- Main housing of a drone's camera ball. It holds the camera block, is turned by the tilt motor, and is closed by a lid.
- Datum: the ball's centre, x left, y aft, z up.
- Camera block: 280 g, 10 W, x −24 to 28, 64 mm long in y, 46 high in z. Its lenses reach ahead to y −42. Two M3 threads in its face at x 28, at y ±26.
- Tilt motor: face at x 35, 40 mm across, hollow 8 mm, four M3 threads on a 24 mm circle.
- Windows 2 mm thick, looking ahead, at (x, z): 30 mm at (−5, 5), 14 mm at (18, −7), 10 mm at (2, −20).
- The lid seats at x −25, with 2.9 mm tapping screws at z ±41 that reach 7 mm into the cup. It presses a sponge gasket on the cup's rim, and carries the ball's second bearing.
- Tilt stop: the fixed arm beside the motor has an arc groove of radius 34, 7 mm wide and 4 deep, from x 36.
- All must turn within 60 mm of the centre.
- Landings reach 66 m/s². Rain. 60 a year.

Everything fits in a sphere of radius 58, with a 2 mm wall over most of it. Printing from aluminium powder makes shell, bosses and pockets in one piece, and 60 a year would not repay a mould. The seats of camera, motor and lid are printed 0.5 mm proud and milled flat to the drawn size.

The end toward the motor is solid from x 28 to 35, as it carries both camera and motor. Screws enter it from both sides with their heads sunk, and each clamps 4 mm. The camera's two lie at y ±26, outside the motor's 40 mm rim.

The front is cut flat at y −49 and is 3 mm thick. Each window lies in a pocket 2 mm deep, flush with the face, on a ledge 1.6 mm wide for the sealant.

Two bosses of 9 mm run from the solid end to the lid's seat, so the lid's screws pull on something stiff and not on the thin shell. A peg of 6 mm, 4 high, stands at z 34 and runs in the groove, whose ends stop the tilt before the wires wind up.

The cup is of aluminium AlSi10Mg, as nylon would keep too much heat in. The camera's 10 W would reach a nylon shell mostly through still air: 0.017 m² of surface at about 12 W/m²K gives 10 / (0.017 × 12) = 49 K, so at 35 °C outside the camera would pass 80 °C, and such cameras are commonly good for about 60. With heat-conducting paste on the camera's face, aluminium leads the heat into the whole shell. In forward flight the shell's 0.021 m² outside give off about 60 W/m²K, so it lies 10 / (0.021 × 60) = 8 K above the air, and the camera within about 15 K. In still air, at about 12 W/m²K, the shell would end up 10 / (0.021 × 12) = 40 K above it, and at 35 °C the camera would again pass 60. Camera and cup, 535 g together, warm by about 1.25 K a minute at most, which leaves some 20 minutes from cold, and 8 after forward flight. The cup is painted outside, as over half of those 12 W/m²K is radiation, which bare metal hardly gives. So the camera stays off on the ground, and in a long hover on a hot day it must be switched off before it reaches 60 °C. 
Tapping screws could jam or shear in 7 mm of aluminium, so the lid's two holes are drilled 2.5 mm and tapped M3. The lid's designer is asked for M3 × 12 screws with a nylon patch in their place, which fit the same holes in the lid and reach 6 mm into the cup.

The cup weighs about 255 g, where nylon would weigh 95. The 160 g more lie almost on the tilt axis, but 17.6 mm to the left of the roll axis. So the lid's designer is also asked for a steel ring of 95 g inside the lid, with its middle at x −29.5: 160 × 17.6 ≈ 95 × 29.5. Together that is 160 + 95 = 255 g more, 15 mm ahead of the pan axis, and the pan arm's designer is asked for a weight of 42 g on the arm's back, 92 mm behind that axis: 255 × 15 ≈ 42 × 92.

CAD program (build123d, mm):

```python
"""Ball cup, printed in aluminium AlSi10Mg."""

import math
from build123d import *

SLIP = 0.1  # round each window
RIB_T, PLY_T, STOUT_T = 3, 4, 6
FLOORS = {"Payload floor": ("Nose", "Canard", -52, PLY_T, 25, (72, 104)), "Gimbal floor": ("Canard", "Middle", -80, PLY_T, 60, (80, 80)),
          "Avionics tray": ("Canard", "Middle", 10, RIB_T, 85, (114, 114)),
          "Battery floor": ("Middle", "Spar", -92, STOUT_T, 25, (95, 95))}  # the drone's floors; they only place the pan motor's seat, which is on another part
BALL_Z = -186
BALL_R = 58
BALL_WALL = 2
PAN_AFT = 15  # from the ball's centre to the pan axis; it doesn't shape this part
DRUM_HALF, LID_X, FACE_Y, FACE_T, GLASS_T = 35, -25, -49, 3, 2
WINDOWS = {"Zoom": (-5, 5, 30), "Thermal": (18, -7, 14), "Range": (2, -20, 10)}  # x, z, diameter
CORE_X = 28
CORE_SCREW_Y = 26
LID_SCREW_Z = 41
GIMBAL_MOTOR_L = 16
GIMBAL_MOTOR_BORE = 8
GIMBAL_MOTOR_PCD = 24
GIMBAL_GRIP = 4
YOKE_Y = (61, 74)
TAPPING_GRIP = 6
PAN_ARM_Y = (90, 104)
BUFFER = 15
BUFFER_Z = FLOORS["Gimbal floor"][2] + PLY_T
PAN_Z = BUFFER_Z + BUFFER
TILT_STOP_R = 34
TILT_STOP_D = 6
TILT_STOP_H = 4
CLEAR = {2.5: 2.9, 3: 3.4, 4: 4.5, 5: 5.5, 6: 6.6}  # holes for screws
PILOT = 2.5  # the lid's holes, to be tapped M3
HEAD_ROOM = 6.4
LEAD_IN = 0.5
ABOVE = (Align.CENTER, Align.CENTER, Align.MIN)


def slab(x=(-2000, 2000), y=(-2000, 2000), z=(-2000, 2000)):
    """A box between those limits."""
    return Solid.make_box(*(abs(b - a) for a, b in (x, y, z)), Plane((min(x), min(y), min(z))))


def spot(origin, z=(0, 0, 1), x=(1, 0, 0), side=1):
    """A place with those z and x axes, or with side -1 its mirror image in x."""
    origin, z, x = (Vector(side * v.X, v.Y, v.Z) for v in map(Vector, (origin, z, x)))
    return Plane(origin, x_dir=x, z_dir=z).location


def grid(x, y, centre=(0, 0)):
    """The corners of a hole pattern; a pitch of 0 gives a row."""
    return [(centre[0] + a, centre[1] + b) for a in sorted({-x / 2, x / 2}) for b in sorted({-y / 2, y / 2})]


def circle(radius, count, start=0):
    return [(radius * math.cos(a), radius * math.sin(a)) for a in (math.radians(start + 360 * k / count) for k in range(count))]


def discs(holes, d):
    with BuildSketch() as sketch:
        with Locations(*holes):
            Circle(d / 2)
    return sketch.sketch


def motor_holes():
    return circle(GIMBAL_MOTOR_PCD / 2, 4, 45)


def screw_ways(seat, holes, d=CLEAR[3]):
    """Holes and counterbores for screws whose heads bear on the seat."""
    return [seat * Pos(x, y) * way for x, y in holes for way in (Solid.make_cylinder(HEAD_ROOM / 2, 50), Solid.make_cylinder(d / 2, 8, Plane((0, 0, -8))))]


def gimbal_seats():
    """Where the heads of the gimbal's screws bear; this part uses only "tilt rotor" and "core"."""
    stator = DRUM_HALF + GIMBAL_MOTOR_L
    return {"tilt rotor": spot((DRUM_HALF - GIMBAL_GRIP, 0, 0), (-1, 0, 0), (0, 1, 0)), "tilt stator": spot((stator + GIMBAL_GRIP, 0, 0), (1, 0, 0), (0, 1, 0)),
            "core": spot((CORE_X + GIMBAL_GRIP, 0, 0), (1, 0, 0), (0, 1, 0)), "lid": spot((LID_X - TAPPING_GRIP, 0, 0), (-1, 0, 0), (0, 1, 0)),
            "yoke": spot((0, YOKE_Y[0] + TAPPING_GRIP, 0), (0, 1, 0)), "roll rotor": spot((0, YOKE_Y[1] - GIMBAL_GRIP, 0), (0, -1, 0)),
            "roll stator": spot((0, PAN_ARM_Y[0] + GIMBAL_GRIP, 0), (0, 1, 0)), "pan rotor": spot((0, PAN_AFT, PAN_Z - GIMBAL_MOTOR_L - BALL_Z - GIMBAL_GRIP), (0, 0, -1))}


def drum(x0, x1):
    return Solid.make_sphere(BALL_R, Plane.YZ) & slab((x0, x1), (FACE_Y, 100))


def stop_peg(seat, d, high):
    with BuildPart() as peg:
        Cylinder(d / 2, high, align=ABOVE)
        chamfer(peg.edges().sort_by(Axis.Z)[-1], LEAD_IN)
    return seat * peg.part


seats = gimbal_seats()
with BuildPart() as cup:
    add(drum(LID_X, DRUM_HALF))
    add(Solid.make_sphere(BALL_R - BALL_WALL, Plane.YZ) & slab((-100, CORE_X), (FACE_Y + FACE_T, 100)), mode=Mode.SUBTRACT)
    with BuildSketch(Plane.YZ.offset(LID_X)):
        with Locations(*grid(0, 2 * LID_SCREW_Z)):
            Circle(4.5)
    extrude(amount=CORE_X - LID_X)
    extrude(Plane.YZ.offset(LID_X) * discs(grid(0, 2 * LID_SCREW_Z), PILOT), amount=12, mode=Mode.SUBTRACT)
    extrude(Plane.YZ.offset(CORE_X) * discs([(0, 0)], GIMBAL_MOTOR_BORE), amount=20, mode=Mode.SUBTRACT)
    for x, z, d in WINDOWS.values():
        extrude(Plane.XZ.offset(-FACE_Y) * discs([(x, z)], d + 2 * SLIP), amount=-GLASS_T, mode=Mode.SUBTRACT)
        extrude(Plane.XZ.offset(-FACE_Y) * discs([(x, z)], d - 3), amount=-FACE_T, mode=Mode.SUBTRACT)
    add(screw_ways(seats["tilt rotor"], motor_holes()), mode=Mode.SUBTRACT)
    add(screw_ways(seats["core"], grid(2 * CORE_SCREW_Y, 0)), mode=Mode.SUBTRACT)
    add(stop_peg(spot((DRUM_HALF, 0, TILT_STOP_R), (1, 0, 0), (0, 1, 0)), TILT_STOP_D, TILT_STOP_H))

result = cup.part
```
